Please design the lid over the one hatchway of an uncrewed survey boat. Battery and electronics go in and out there, so crews lift it off by hand every day, in rain and spray. The boat is rated IP67.

Take the hatchway's centre on the deck's outer face as datum. The opening is 336 mm along X and 254 mm along Y. Round it lies a foam seal 8 mm wide, starting 1 mm outside the edge. It is 12 mm thick when free and must be squeezed to 7.5 mm, which takes 50 N at each of six latches.

The latches stand at (±110, ±105) and (±146, 0). Each is of a sealed type and has an M16 barrel with two flats 14 mm apart, which must keep it from turning; the flats face along the nearest edge of the opening. Its cam bears 10 mm under the deck's face and 20.5 mm under the latch's head. A nylon pad 10 mm thick will be bonded under the lid at each latch: it carries the pull out to the seal, and its lug centres the lid in the opening to within 1 mm. Yearly need: 100.

Two heights settle the section. The latches put the lid's top 20.5 - 10 = 10.5 mm above the deck, and the seal wants the underside at 7.5 mm. The wall is therefore 3 mm.

At 100 a year a single forming tool suits a tray this size, so the lid is vacuum-formed in PC-ABS and trimmed and holed on a router. It measures 424 x 336 mm with corners of R45. A bevel 22 mm wide and 7 mm high runs round the raised panel, stiffens its edge and draws easily off the tool. The flat underside, about 373 x 285 mm, covers the whole seal, which is 354 x 272 mm outside. A 3 mm brim stays 0.5 mm clear of the deck, so that the latches press on the foam and not on the edge.

The six holes are 16.5 mm across with flats 14.2 mm apart. They hold each barrel square to its edge with 0.2 mm of play.

The model, in CadQuery:

```python
"""Hatch."""

import math
import cadquery as cq

HATCH_WALL = 3
HATCH_SIZE, HATCH_R, HATCH_HEIGHT, HATCH_GAP, HATCH_BRIM, HATCH_BEVEL = (424, 336), 45, 10.5, 0.5, 3, 22
OPENING = (336, 254)
LATCH_X = 110
LATCH_IN = 22
LATCHES = [*((end * LATCH_X, side * (OPENING[1] / 2 - LATCH_IN), side * 90) for side in (-1, 1) for end in (-1, 1)),
           *((end * (OPENING[0] / 2 - LATCH_IN), 0, 90 - end * 90) for end in (-1, 1))]  # x, y, and the way to the nearest edge of the opening
LATCH_FLATS = 14
FLATS_PLAY, FLATS_R = 0.2, 2  # the double-D holes of the latches
STUD_HOLE = 16.5


def double_d(flats, depth):
    """The panel hole for a barrel of 16 with two flats, which face along y."""
    return (
        cq.Workplane("XY")
        .circle(STUD_HOLE / 2)
        .extrude(-depth)
        .intersect(cq.Workplane("XY").box(2 * STUD_HOLE, flats + FLATS_PLAY, 4 * depth))
        .edges("|Z")
        .filter(lambda e: abs(e.Center().y) > 1)
        .fillet(FLATS_R)
    )


def hatch_body(inset):
    """The hatch's raised panel as a solid; it reaches down to inset below the brim's top."""
    rise = HATCH_HEIGHT - HATCH_GAP - HATCH_WALL
    slope = HATCH_BEVEL / rise
    sections = []
    for z in (HATCH_GAP + HATCH_WALL - inset, HATCH_HEIGHT - inset):
        step = HATCH_BRIM + (z + inset * math.hypot(1, 1 / slope) - HATCH_GAP - HATCH_WALL) * slope
        section = (
            cq.Sketch()
            .rect(HATCH_SIZE[0] - 2 * step, HATCH_SIZE[1] - 2 * step)
            .vertices()
            .fillet(HATCH_R - step)
        )
        sections.append(section.moved(cq.Location((0, 0, z))))
    return cq.Workplane("XY").placeSketch(*sections).loft(ruled=True)


hatch = (
    cq.Workplane("XY", origin=(0, 0, HATCH_GAP))
    .rect(*HATCH_SIZE)
    .extrude(HATCH_WALL)
    .edges("|Z")
    .fillet(HATCH_R)
    .union(hatch_body(0))
    .cut(hatch_body(HATCH_WALL))
)

# the flats set each latch square to its rim
latch_hole = double_d(LATCH_FLATS, 2 * HATCH_WALL)
for x, y, angle in LATCHES:
    hatch = hatch.cut(latch_hole.rotate((0, 0, 0), (0, 0, 1), angle).translate((x, y, HATCH_HEIGHT)))

result = hatch
```
